The piston of an electric cylinder joins the ball nut to the push rod and slides in a 50 mm barrel. Make 600 a year.
- Nut: its flange bolts to the piston's rear. A 28 mm body reaches 32 mm into the piston. Six M5 screws on a 38 mm circle reach 10 mm in, in two groups of three, 45° apart, centred on 22.5° and 202.5°.
- Rod: 25 mm, with an M22x1 tail 12 mm long. It must not work loose.
- Two split guide bands, 46.85 x 49.85 x 3 mm.
- Two keys at 90° and 270° take 3.8 N m. Each has a foot 9.9 mm wide and 7 mm long, which sits between the bands 22 mm from the axis, and an M3 screw.
- Ring magnet for switches: 36 x 44 x 4 mm.
- At the front stop, the front 19 mm lies in a 40 mm recess and the next 8 mm in a 45 mm one.
- Thrust: 2,150 N, push and pull.

Nearly every surface is round and on one axis, so the piston is turned from 6061 bar; only the key seats are milled.

The length adds up from what goes inside: 12 mm of rod thread, 32 mm of nut and 1 mm of clearance make 45 mm. The front 29 mm is a 35.8 mm nose, slim enough for the recess. The magnet is bonded on it against the shoulder of the 49 mm body.

The body holds both bands in 3.2 mm grooves. The key feet fit in the 7.2 mm between them, in seats 10 mm wide. Each foot bears on about 7 x 2 mm of seat wall: 3.8 / (2 x 0.023) = 83 N, or 6 MPa.

The thinnest section in the thrust path is the nose around the nut, with 391 mm²: 2,150 / 391 = 5.5 MPa. Steel would only add moving weight.

An M4 set screw through the nose locks the rod's thread. The six M5 threads are 11.5 mm deep, and their drillings end inside the thick body.

The part in OpenSCAD (millimetres):

```openscad
// Piston.

$fn = 96;

LEAD_IN = 0.3;
NUT_M = 5;
PITCH = 0.8;
CORE = 4.2;
TAIL_M = 22;
TAIL_L = 12;
KEY_W = 10;
KEY_SEAT = 22;
KEY_H = 6.5;
NUT_D = 28;
NUT_CIRCLE = 38;
NUT_TURN = 22.5;  // brings the nut's grease hole to face the barrel's port
PISTON_D = 49;
PISTON_L = 45;
PISTON_NOSE_D = 35.8;
PISTON_NOSE_L = 29;
PISTON_TAP = 11.5;
BAND = [46.85, 49.85, 3];
BAND_LAND = 1.2;
BAND_PLAY = 0.2;
SET_M = 4;
SET_Z = 7;
GROOVE_W = BAND[2] + BAND_PLAY;
GROOVES = [PISTON_NOSE_L + BAND_LAND, PISTON_L - BAND_LAND - GROOVE_W];
KEY_Z = (PISTON_NOSE_L + PISTON_L) / 2;
NUT_HOLES = [-45, 0, 45, 135, 180, 225];
eps = 0.01;

// A face r from the axis that looks outward: 90 is the top, 0 the far side.
module side(r, z, angle = 90) {
    rotate([0, 0, angle]) translate([r, 0, z]) rotate([90, 0, 90]) children();
}

// A hole down from the origin, open at the top.
module hole(d, depth) {
    translate([0, 0, -depth]) cylinder(d = d, h = depth + eps);
}

// A blind thread, drilled three pitches deeper.
module tapped(m, depth) {
    hole(m, depth);
    hole(CORE, depth + 3 * PITCH);
}

// Half section of the turned body, with its lead-ins and band grooves.
module profile() {
    difference() {
        polygon([
            [TAIL_M / 2, 0],
            [PISTON_NOSE_D / 2 - LEAD_IN, 0],
            [PISTON_NOSE_D / 2, LEAD_IN],
            [PISTON_NOSE_D / 2, PISTON_NOSE_L],
            [PISTON_D / 2 - LEAD_IN, PISTON_NOSE_L],
            [PISTON_D / 2, PISTON_NOSE_L + LEAD_IN],
            [PISTON_D / 2, PISTON_L - LEAD_IN],
            [PISTON_D / 2 - LEAD_IN, PISTON_L],
            [NUT_D / 2 + LEAD_IN, PISTON_L],
            [NUT_D / 2, PISTON_L - LEAD_IN],
            [NUT_D / 2, TAIL_L],
            [TAIL_M / 2, TAIL_L]
        ]);
        for (z = GROOVES)
            translate([BAND[0] / 2, z]) square([PISTON_D, GROOVE_W]);
    }
}

difference() {
    rotate_extrude() profile();

    for (a = NUT_HOLES)
        rotate([0, 0, NUT_TURN + a])
            translate([NUT_CIRCLE / 2, 0, PISTON_L])
                tapped(NUT_M, PISTON_TAP);

    for (angle = [90, 270])
        side(KEY_SEAT, KEY_Z, angle) {
            translate([-KEY_W / 2, -PISTON_L / 2, 0]) cube([KEY_W, PISTON_L, KEY_H]);
            hole(3, KEY_SEAT / 2);
        }

    side(PISTON_NOSE_D / 2, SET_Z) hole(SET_M, PISTON_NOSE_D / 2);
}
```
